This is the frame and cylinder of a two-jaw air gripper at 6 bar; 800 a year. Z counts from the mounting face, X and Y from the piston's axis; the jaws move along Y. Two M5 screws at Y ±31 and a 4 mm dowel at (14, 31) hold it beside a fence 4 mm high at X 24.8 or -24.8. A 25 mm piston with an 8 mm stem lifts a wedge 8 mm thick and 35 mm wide by 6 mm, up to Z 48. A cap of 44.8 by 53.8 by 3.5 mm, sunk in the foot, closes the bore: four M3 screws at (±17, ±21.5) hold it, and its 38 mm O-ring seals on Z 3.5. The wedge can push along Y with up to 375 N. Two jaw rails, 9 mm wide and 72 mm long, stand on Z 42.5 with outer faces at X ±19, and need preload. Jaw legs reach X ±9.5, Y ±21 and down to Z 27.6. Both M5 air ports face one end; a 4 mm switch enters each side at Y 12.5, Z 30. The next gripper is 90 mm away along Y.

One block holds cylinder, wedge guide and rail seats, so their alignment comes from machining. It is milled from 7075, whose threads hold well, and hard anodised because piston ring and wedge run on it.

The bore opens at the foot and ends at Z 19. Above it follow seats for stem bush and seal, then the pocket for wedge and jaw legs from Z 27. Two ribs, 7.8 mm wide, stand into the pocket with faces at Y ±17.55. They guide the wedge with 0.05 mm of play, and 375 N presses them with about 6 MPa.

The rails lie in a channel 38.1 mm wide, open at both ends. Two M3 set screws through one 8 mm wall press them together. The body is 54 by 74 by 52 mm and narrows to 49 mm over its lowest 10 mm, which clears the fence on either side.

Drilled passages lead from the ports to both ends of the bore. Two pressed balls and one screw shut the mouths in the sides; the upright passage opens under the cap, inside its O-ring.

CAD program (CadQuery, mm):

```python
"""Gripper body."""

import math
import cadquery as cq

PX = (1, 0, 0)
NX = (-1, 0, 0)
PY = (0, 1, 0)
PZ = (0, 0, 1)
NZ = (0, 0, -1)
BOTH = (1, -1)
ON_BASE = (True, True, False)
PITCH = {2.5: 0.45, 3: 0.5, 4: 0.7, 5: 0.8, 6: 1}
COUNTERBORE = {3: (6, 3.2), 4: (7.5, 4.2), 5: (9.5, 5.2)}
DRILL_POINT = 140
BALL_FIT = 2.97
BALL_SEAT = 3.2
LEAD_IN = 0.5
SWITCH_D = 4
BODY_X, BODY_Y, BODY_H, FOOT_X, FOOT_H, BODY_BEVEL = 27, 37, 52, 24.5, 10, 1
PORT_X, PORT_Z, PLUG_AT, SPARE_AT = 22, 17.5, (-10.5, 6.5), (17.5, 27.5)
RAIL_X = (10, 19)
RAIL_H = 9.5
RAIL_SCREWS = (-21.5, 21.5)
RAIL_SCREW_X = 15.3
RACE_Z = 47
G_BORE = 25
G_ROD = 8
G_CAP_T = 3.5
G_CEILING = 19
G_BUSH_D, G_BUSH_L, OPEN_AIR_Z = 12, 4.5, 18
G_CAP = (45, 54, 5)
G_CAP_SCREWS = [(a * 17, b * 21.5) for a in BOTH for b in BOTH]
POCKET_X, POCKET_Y, POCKET_Z, POCKET_R, RISER_Y = 10.3, 23.5, 27, 3, -13
WEDGE_T = 8
WEDGE_Y = 17.5
WEDGE_PLAY = 0.05
G_SCREWS, G_DOWEL = [(0, s * 31) for s in BOTH], (14, 31)
JAW_SWITCH_Y = 12.5
JAW_SWITCH_Z = 30
PRELOAD_Y = (-11, 11)


def turned(profile):
    """Half a section of (radius, z) points, revolved about Z."""
    return cq.Workplane("XZ").polyline(profile).close().revolve(360, (0, 0), (0, 1))


def pilot(kind, d, depth, through, fine):
    """Diameter and full depth of the hole that is drilled first."""
    if kind == "tap":
        pitch = fine or PITCH[d]
        return round(d - pitch, 1), depth + (0 if through else round(1.5 * pitch + 0.3, 1))
    if kind == "ream":
        return round(d - 0.2, 1), depth
    return d, depth


def holes(kind, d, depth, into, at, through=False, fine=0, lead=0):
    """Cutters for like holes. kind: drill, flat (bottomed), ream or tap; lead: chamfer at the mouth."""
    profile = [(0, 0), (d / 2 + lead, 0), (d / 2, lead), (d / 2, depth)]
    if kind == "flat" or through:
        profile.append((0, depth))
    else:
        pilot_d, full = pilot(kind, d, depth, through, fine)
        tip = pilot_d / 2 / math.tan(math.radians(DRILL_POINT / 2))
        profile += [(pilot_d / 2, depth), (pilot_d / 2, full), (0, full + tip)]
    cutter = turned(list(dict.fromkeys(profile))).val()  # without repeated points
    return cq.Compound.makeCompound([cutter.moved(cq.Plane(origin=p, normal=into).location) for p in at])


SEAL_W = 2
CHANNEL_Z, CHANNEL_X = BODY_H - RAIL_H, RAIL_X[1] + 0.05
ROD_SEAL_D = G_ROD + 2.5
PLUG_SEAT, G_LEAD, G_BUSH_LEAD = 4.5, 0.6, 0.4
STEM_HOLES = [
    holes("drill", G_ROD + 0.3, POCKET_Z - G_CEILING, PZ, [(0, 0, G_CEILING)], True),
    holes("flat", ROD_SEAL_D, G_BUSH_L + SEAL_W, PZ, [(0, 0, G_CEILING)]),
]
BODY_HOLES = [
    holes("tap", 3, 7, PZ, [(*p, G_CAP_T) for p in G_CAP_SCREWS]),
    holes("tap", 5, 10, PZ, [(*p, 0) for p in G_SCREWS]),
    holes("drill", 4.1, 6, PZ, [(*G_DOWEL, 0)], lead=0.3),
    holes("tap", 3, 8, NZ, [(s * RAIL_SCREW_X, y, CHANNEL_Z) for s in BOTH for y in (0, *RAIL_SCREWS)]),
    holes("tap", 3, BODY_X - CHANNEL_X, NX, [(BODY_X, y, RACE_Z) for y in PRELOAD_Y], True),
    *[holes("tap", 6, 6, (-s, 0, 0), [(s * BODY_X, JAW_SWITCH_Y, JAW_SWITCH_Z)], fine=0.75) for s in BOTH],
    *[holes("drill", SWITCH_D + 0.1, BODY_X - POCKET_X, (-s, 0, 0), [(s * BODY_X, JAW_SWITCH_Y, JAW_SWITCH_Z)], True) for s in BOTH],
    holes("tap", 4, 7, PY, [(s * SPARE_AT[0], -BODY_Y, SPARE_AT[1]) for s in BOTH]),
    holes("tap", 5, 5, PY, [(s * PORT_X, -BODY_Y, PORT_Z) for s in BOTH]),
    # opening air: right port, along the body and across to the top of the bore
    holes("drill", 3.3, BODY_Y + 1, PY, [(PORT_X, -BODY_Y, PORT_Z)]),
    holes("ream", BALL_FIT, BALL_SEAT, NX, [(BODY_X, 0, OPEN_AIR_Z)]),
    holes("drill", 2, BODY_X - G_BORE / 2 + 0.5, NX, [(BODY_X, 0, OPEN_AIR_Z)]),
    # closing air: left port, across, down the riser and along to the bottom of the bore
    holes("drill", 3.3, BODY_Y + RISER_Y + 1, PY, [(-PORT_X, -BODY_Y, PORT_Z)]),
    holes("ream", BALL_FIT, BALL_SEAT, PX, [(-BODY_X, RISER_Y, PORT_Z)]),
    holes("drill", 2, BODY_X + PLUG_AT[0] + 0.5, PX, [(-BODY_X, RISER_Y, PORT_Z)]),
    holes("drill", 2.5, PORT_Z - G_CAP_T + 1.5, PZ, [(PLUG_AT[0], RISER_Y, G_CAP_T)]),
    holes("flat", COUNTERBORE[4][0], PLUG_SEAT, PY, [(PLUG_AT[0], -BODY_Y, PLUG_AT[1])]),
    holes("tap", 4, 7, PY, [(PLUG_AT[0], PLUG_SEAT - BODY_Y, PLUG_AT[1])]),
    holes("drill", 2.5, BODY_Y - PLUG_SEAT - 6, PY, [(PLUG_AT[0], PLUG_SEAT - BODY_Y, PLUG_AT[1])]),
]


def make_gripper_body():
    """Two hard-anodised ribs in the pocket guide the wedge: they take the side force when one finger touches first, 375 N at most."""
    body = (
        cq.Workplane("XY", origin=(0, 0, FOOT_H))
        .box(2 * BODY_X, 2 * BODY_Y, BODY_H - FOOT_H, centered=ON_BASE)
        .edges("|Z")
        .chamfer(BODY_BEVEL)
    )
    foot = cq.Workplane("XY").box(2 * FOOT_X, 2 * BODY_Y, FOOT_H, centered=ON_BASE).edges("|Z").chamfer(BODY_BEVEL)
    channel = cq.Workplane("XY", origin=(0, 0, CHANNEL_Z)).box(2 * CHANNEL_X, 2 * BODY_Y, RAIL_H, centered=ON_BASE)
    body = body.union(foot).cut(channel)
    body = body.edges(">Z").chamfer(LEAD_IN)

    # the jaws' forks run in the lanes beside the ribs
    rib = WEDGE_T / 2 - 0.1
    lane = [(rib, WEDGE_Y + WEDGE_PLAY), (rib, POCKET_Y), (POCKET_X, POCKET_Y)]
    upper = [(-x, y) for x, y in reversed(lane)] + lane
    pocket = (
        cq.Workplane("XY", origin=(0, 0, POCKET_Z))
        .polyline(upper + [(x, -y) for x, y in reversed(upper)])
        .close()
        .extrude(CHANNEL_Z - POCKET_Z)
        .edges("|Z")
        .edges(">Y or <Y")
        .fillet(POCKET_R)
    )
    cap_x, cap_y, cap_r = G_CAP
    cap = cq.Workplane("XY").box(cap_x, cap_y, G_CAP_T, centered=ON_BASE).edges("|Z").fillet(cap_r)
    bore = turned([
        (0, G_CAP_T),
        (G_BORE / 2 + G_LEAD, G_CAP_T),
        (G_BORE / 2, G_CAP_T + G_LEAD),
        (G_BORE / 2, G_CEILING),
        (0, G_CEILING),
    ])
    body = body.cut(pocket).cut(cap).cut(bore)

    bush = holes("flat", G_BUSH_D, G_BUSH_L, PZ, [(0, 0, G_CEILING)], lead=G_BUSH_LEAD)
    for cutters in [bush, *STEM_HOLES, *BODY_HOLES]:
        body = body.cut(cq.Workplane(obj=cutters))
    return body


result = make_gripper_body()
```
